When a drone lands, its nose foot pushes up with as much as 5 kN, 102 mm ahead of the bulkhead that holds the leg. This part must pass the resulting moment into the body's skins. It stands upright on the centreline behind the bulkhead, against a 38 mm angle post that runs up the bulkhead's rear face. The post takes M5 bolts 26 mm behind that face. From the lowest bolt, the others are 110, 185 and 260 mm higher. Also from the lowest bolt, the lower skin is 27 mm below at the bulkhead and 31 mm below at 120 mm further aft, and the upper skin is 287 and 312 mm above. There are 200 mm free behind the bulkhead. Quantity: 12 a year.

The moment is 5 kN x 102 mm = 510 N m. The skins are over 300 mm apart, so it becomes about 1.6 kN of shear along each. A flat upright web does that with very little metal.

It reaches 122 mm behind the bulkhead, which gives each skin flange about 110 mm of length. At 13 mm of width, the glue sees only about 1.1 MPa.

The web is 5052-H32, 1.21 mm thick, bolted and bonded to the post. The rear edge is folded too, so that the free side does not buckle. Three 50 mm holes lie between post and rear fold and save mass.

Laser cutting and folding suit twelve a year. The flanges are straight tabs that follow the curved skins within a glue line.

The part in FreeCAD (millimetres):

```python
"""Nose web. Is bolted and bonded to the post, and hands the leg's moment to both skins as shear along its flanges.

The part's x runs forward and its y up from the floor: the bulkhead's rear face is at x = -335, the lowest bolt at y = 410. The post lies against z = 0, and the flanges fold away from it.
The skins' lines are in the aircraft's axes: x across the span, y aft from the nose, z up from the floor.
"""

import math
import FreeCAD as App
import Part
from FreeCAD import Vector

CHORD_Z = 545  # the wings' chord plane above the floor
ROOT_X = 700
ROOT_LE, ROOT_CHORD, LE_SWEEP, TE_SWEEP = 1125, 1105, 36.5, 26.7
WEDGE, STRAIGHT, NOSE_POWER, FOIL_PEAK, CAMBER = 0.1, 0.66, 2.2, 0.6, 0.11  # a section of 12 %, a wedge from 66 % of the chord on
REFLEX, REFLEX_X, REFLEX_BLEND = 7, 1450, 48  # behind the rear spar the wing turns up by this angle, from nothing at the root to all of it at this station, over this length
LINES = [  # x, leading edge, trailing edge, aerofoil above and below, hump above and below
    (0, -10, 3160, 178, 192, 174, 105),
    (100, 42, 3112, 170, 182, 160, 101),
    (200, 172, 2945, 150, 156, 126, 92),
    (275, 295, 2700, 131, 130, 90, 76),
    (350, 440, 2420, 113, 106, 47, 48),
    (425, 600, 2282, 99, 89, 17, 20),
    (500, 765, 2228, 87, 78, 4, 5),
    (575, 930, 2206, 78, 72, 0, 0),
    (650, 1068, 2210, 71, 69, 0, 0)]
WATERLINE = [(-20, 496), (200, 511), (600, 533), (1000, 544), (1100, CHORD_Z)]  # y and z of the parting between the skins
HUMP_LENGTH, HUMP_PEAK, HUMP_EDGE = 2100, 0.29, 0.003
UPPER, LOWER = 1, -1
TAB_LEG, TAB_GAP, TAB_RELIEF, TAB_SAG, TAB_LENGTHS = 13, 4, 1.5, 0.25, (16, 130)  # ribs and frames have flanges, parted into straight tabs that follow the skin within a glue line
TAB_BOND = 0.05
REAR_SPAR = 0.67
NOSE_FRAME_Y = 335
NOSE_POST = (38.1, 4.8)
NOSE_WEB, NOSE_WEB_HOLES, NOSE_WEB_BOLTS = (120, 1.21), [(z, 50) for z in (450, 540, 630)], (26, (410, 520, 595, 670))  # length and thickness; height and diameter; behind the bulkhead and heights
CLEAR = {3: 3.4, 4: 4.5, 5: 5.5, 6: 6.6, 8: 9, 10: 10.5}
X, Y, Z = Vector(1, 0, 0), Vector(0, 1, 0), Vector(0, 0, 1)


def tan(degrees):
    return math.tan(math.radians(degrees))


def batten(rows, start=None, end=None):
    """A fair curve through (x, value) rows with the given end slopes; it runs on straight past the last row."""
    xs, ys = zip(*rows)
    steps = [b - a for a, b in zip(xs, xs[1:])]
    rates = [(b - a) / h for a, b, h in zip(ys, ys[1:], steps)]
    slopes = [rates[0] if start is None else start, *rates[1:], rates[-1] if end is None else end]
    for _ in range(40):
        for i in range(1, len(xs) - 1):
            a, b = steps[i - 1], steps[i]
            slopes[i] = (3 * (rates[i - 1] * b + rates[i] * a) - b * slopes[i - 1] - a * slopes[i + 1]) / (2 * (a + b))

    def value(x):
        if x >= xs[-1]:
            return ys[-1] + slopes[-1] * (x - xs[-1])
        i = max(sum(a <= x for a in xs) - 1, 0)
        t = (x - xs[i]) / steps[i]
        return (1 - t) ** 2 * ((1 + 2 * t) * ys[i] + t * steps[i] * slopes[i]) + t * t * ((3 - 2 * t) * ys[i + 1] + (t - 1) * steps[i] * slopes[i + 1])
    return value


ROOT_HEIGHT, TAPER = WEDGE * FOIL_PEAK * ROOT_CHORD, tan(TE_SWEEP) - tan(LE_SWEEP)
ROOT_LINE = (ROOT_X, ROOT_LE, ROOT_LE + ROOT_CHORD, ROOT_HEIGHT, ROOT_HEIGHT, 0, 0)
WING_SLOPES = (tan(LE_SWEEP), tan(TE_SWEEP), WEDGE * FOIL_PEAK * TAPER, WEDGE * FOIL_PEAK * TAPER, 0, 0)
BATTENS = [batten([(row[0], row[k + 1]) for row in (*LINES, ROOT_LINE)], 0, slope) for k, slope in enumerate(WING_SLOPES)]
waterline = batten(WATERLINE, None, 0)


def reflex(x, aft):
    """How far the wing has turned up, at a distance behind its rear spar."""
    grown, aft = min(max((abs(x) - ROOT_X) / (REFLEX_X - ROOT_X), 0), 1), max(aft, 0)
    return tan(REFLEX) * grown ** 3 * (10 - 15 * grown + 6 * grown ** 2) * (aft ** 2 / (2 * REFLEX_BLEND) if aft < REFLEX_BLEND else aft - REFLEX_BLEND / 2)


def mould(x, s, side):
    """The inside of the skin at station x and chord fraction s."""
    le, te, above, below, hump_above, hump_below = (line(abs(x)) for line in BATTENS)
    y, fore = le + s * (te - le), max(1 - s / STRAIGHT, 0)
    q = min(max(te - y, 0) / HUMP_LENGTH, 1)
    foil = (1 - s) * math.sqrt(1 - fore ** NOSE_POWER) / FOIL_PEAK
    hump = (math.sqrt(q + HUMP_EDGE) - math.sqrt(HUMP_EDGE)) * (1 - q) ** 2 / (HUMP_PEAK - math.sqrt(HUMP_EDGE) / 2)
    height = foil * above + hump * max(hump_above, 0) if side == UPPER else foil * below + hump * max(hump_below, 0)
    return Vector(x, y, waterline(y) + CAMBER * (te - le) * s * fore ** 2 + reflex(x, (s - REAR_SPAR) * (te - le)) + side * height)


def fraction(x, y):
    le, te = BATTENS[0](abs(x)), BATTENS[1](abs(x))
    return (y - le) / (te - le)


def polygon(*corners):
    """A flat face between corner points."""
    return Part.Face(Part.makePolygon([*corners, corners[0]]))


def flange(a, b, t, r, leg, angle=90.0):
    """Bend and leg on the edge a-b of a sheet that lies left of it, from z = 0 to t; the leg folds up."""
    along = (b - a).normalize()
    out, centre = along.cross(Z), a + Z * (t + r)

    def at(radius, turn):
        return centre + (out * math.sin(math.radians(turn)) - Z * math.cos(math.radians(turn))) * radius
    bend = polygon(a, b, b + Z * t, a + Z * t).revolve(centre, along * -1, angle)
    way, foot = out * math.cos(math.radians(angle)) + Z * math.sin(math.radians(angle)), at(r + t, angle)
    plate = polygon(foot, foot + (b - a), foot + (b - a) + way * leg, foot + way * leg)
    return [bend, plate.extrude(at(r, angle) - foot)]


def tab(a, b, out, t):
    """A flange whose outer face looks along `out` and meets the sheet's underside from a to b: the edge at which its bend starts, and its angle."""
    angle = math.degrees(math.acos(-out.z))
    inward = Z.cross(b - a).normalize() * (2 * t * tan(angle / 2))
    return a + inward, b + inward, angle


def skin_tabs(frame, side, runs, t, leg=TAB_LEG):
    """The tabs by which a web on an upright frame is bonded to one skin, anticlockwise round the web. Runs lie along the frame's x."""
    def height(u, w):
        p = frame.multVec(Vector(u, 0, w))
        return mould(p.x, fraction(p.x, p.y), side).z - frame.Base.z

    def parted(u0, u1):
        a, middle, b = (Vector(u, height(u, leg / 2), 0) for u in (u0, (u0 + u1) / 2, u1))
        chord, gap = (b - a).Length, TAB_GAP / 2 * (u1 - u0) / (b - a).Length
        if chord < 2 * TAB_LENGTHS[0] + TAB_GAP or chord < TAB_LENGTHS[1] and (middle - a).cross(b - a).Length < TAB_SAG * chord:
            return [(u0, u1)]
        return parted(u0, middle.x - gap) + parted(middle.x + gap, u1)
    tabs = []
    for u0, u1 in sorted(span for run in runs for span in parted(*sorted(run))):
        rise, lean = height(u1, leg / 2) - height(u0, leg / 2), (height((u0 + u1) / 2, leg) - height((u0 + u1) / 2, 0)) / leg
        a, along, out = Vector(u0, height(u0, 0), 0), Vector(u1 - u0, rise, 0), Vector(-rise / (u1 - u0), 1, -lean).normalize() * side
        across = along.cross(out).normalize() * (side * leg)
        room = min((height(p.x, p.z) - p.y) * out.y for p in (a + along * (i / 6) + across * (j / 2) for i in range(7) for j in range(3)))
        a = a + Y * ((room - TAB_BOND) / out.y)
        tabs.append(tab(*(a, a + along)[::-side], out, t))
    return tabs[::-side]


def notched(tabs):
    """The corners of a web's edge along a row of tabs, with a relief between each two."""
    corners = list(tabs[0][:2])
    for (a, b, _), (c, d, _) in zip(tabs, tabs[1:]):
        corners += [b + Z.cross(b - a).normalize() * TAB_RELIEF, c + Z.cross(d - c).normalize() * TAB_RELIEF, c, d]
    return corners


def folds(tabs, t, leg=TAB_LEG):
    return [solid for a, b, angle in tabs for solid in flange(a, b, t, t, leg - 2 * t * tan(angle / 2), angle)]


NOSE_WEB_FRAME = App.Placement(Vector(0, 0, 0), App.Rotation(Y * -1, Z, X * -1, "ZXY"))

(length, t), frame = NOSE_WEB, NOSE_WEB_FRAME
leg, front, back = TAB_LEG + 2 * t, -NOSE_FRAME_Y - 1, -NOSE_FRAME_Y - length
lower, upper = (skin_tabs(frame, side, [(front, back + 6)], t, leg) for side in (LOWER, UPPER))
high, low = upper[-1][1].y - 8, lower[0][0].y + 8

web = polygon(*notched(lower), *notched(upper), Vector(back, high + 2, 0), Vector(back, low - 2, 0)).extrude(Z * t)
holes = [Part.makeCylinder(d / 2, t, Vector((back + front - NOSE_POST[0]) / 2, z, 0)) for z, d in NOSE_WEB_HOLES]
holes += [Part.makeCylinder(CLEAR[5] / 2, t, Vector(-NOSE_FRAME_Y - NOSE_WEB_BOLTS[0], z, 0)) for z in NOSE_WEB_BOLTS[1]]
web = web.cut(holes)
web = web.multiFuse(folds([*lower, *upper, (Vector(back, high, 0), Vector(back, low, 0), 90)], t, leg))

result = web.removeSplitter()
Part.show(result)
```
